- Task: tell a robot that a sprue plier holds a runner. The runner lifts the part, and with it a magnet, toward a switch in the jaw's back.
- Datum: its pivot, a 2 mm pin; u along the jaw to the tip, v toward the jaw's back.
- Jaw: a slot 2.5 mm wide with its floor at v 4.8. The tooth line is at v -3.2, the tip at u 23.6. Runners of 2 to 6 mm lie in vees 0.85 mm deep, from u 2.1 to 22.1.
- Opposite jaw: a groove 3 mm wide and 3 mm deep faces the slot.
- Stop: a fixed 1.5 mm pin at (12.1, -0.4) must limit the swing both ways, to 8 degrees.
- Return spring: 2.2 mm across, presses with 2.1 N at (6.1, -1.2).
- Magnet: 4 x 3 x 2 mm, 4 along u, centred at (17.1, -1.2).
- One per tool, so 400 a year.

The part must not draw the magnet's field away from the switch, so it is stainless 304. It is a flat 2 mm blade, as thick as the magnet and 0.5 mm narrower than the slot. A laser cuts it, and the pivot is drilled in a jig.

At rest its front edge leans 6 degrees out of the teeth, about 2.4 mm at the tip, which fits the opposite groove. A runner anywhere along the teeth pushes the edge back and lifts the magnet by at least 17.1 × tan 6° = 1.8 mm. The back edge leans 8 degrees, so at full swing it lies parallel to the slot's floor, 0.3 mm off it.

One large eye round the stop pin, 3.2 mm across, limits the swing in both directions. In the inner teeth the stopped blade holds a 2 mm runner about 0.3 mm out of its vee.

A notch from the back seats the spring, which gives less than 1 N at the tip. A window takes the glued magnet.

The part in CadQuery (millimetres):

```python
"""Feeler. A runner in any vee of the teeth lifts it 6 degrees or more, and with it the magnet to the switch. Its large eye stops on a pin at both ends."""

import math
import cadquery as cq

PIN = 2
JAW_END = 65
SIDE_HOLE, SIDE_HOLE_D = (2.8, 53.5), 1.5  # for the feeler's stop pin
FEELER_T = 2
FEELER_OUT = 6
FEELER_SWING = 8
FEELER_PIVOT = (3.2, 41.4)
FEELER_HUB = 2.2
FEELER_SLOT_X = 8
FEELER_SPRING = dict(wire=0.3, outer=2.2, active_coils=12, free_length=10.5, fitted_length=8)
FEELER_SEAT, FEELER_MAGNET, FEELER_MAGNET_AT = (10, 47.5), (4, 3), (2, 58.5)  # the magnet lies under the switch's sensing point, 6 behind its tip


def turned(point, angle, about=(0, 0)):
    """A point of a plane, turned anticlockwise about another."""
    c, s, u, v = math.cos(math.radians(angle)), math.sin(math.radians(angle)), point[0] - about[0], point[1] - about[1]
    return about[0] + u * c - v * s, about[1] + u * s + v * c


def on_feeler(x, z):
    """A point of the upper jaw in the feeler's plane: its pivot is the origin, its blade runs along x."""
    return z - FEELER_PIVOT[1], x - FEELER_PIVOT[0]


tip, notch = JAW_END - FEELER_PIVOT[1] - 0.3, on_feeler(FEELER_SEAT[0] - FEELER_SPRING["fitted_length"], FEELER_SEAT[1])
edge, back = ([(u, v - u * math.tan(math.radians(lean))) for u in (1 - FEELER_HUB, tip)]
              for v, lean in ((-FEELER_PIVOT[0], FEELER_OUT), (FEELER_SLOT_X - FEELER_PIVOT[0] - 0.3, FEELER_SWING)))
pin = on_feeler(*SIDE_HOLE)
eye = turned(pin, -FEELER_SWING / 2)

result = (
    cq.Workplane("XY")
    .polyline([(-FEELER_HUB, -2), *edge, *reversed(back), (-FEELER_HUB, 3)]).close()
    .extrude(FEELER_T)
    .edges("|Z").fillet(0.6)
    .pushPoints([(0, 0)]).circle((PIN + 0.1) / 2).cutThruAll()
    .pushPoints([eye]).circle(SIDE_HOLE_D / 2 + math.dist(pin, eye)).cutThruAll()
    .pushPoints([notch]).rect(FEELER_SPRING["outer"] + 0.8, FEELER_SLOT_X, centered=(True, False)).cutThruAll()
    .pushPoints([on_feeler(*FEELER_MAGNET_AT)]).rect(*[size + 0.2 for size in FEELER_MAGNET]).cutThruAll()
)
```
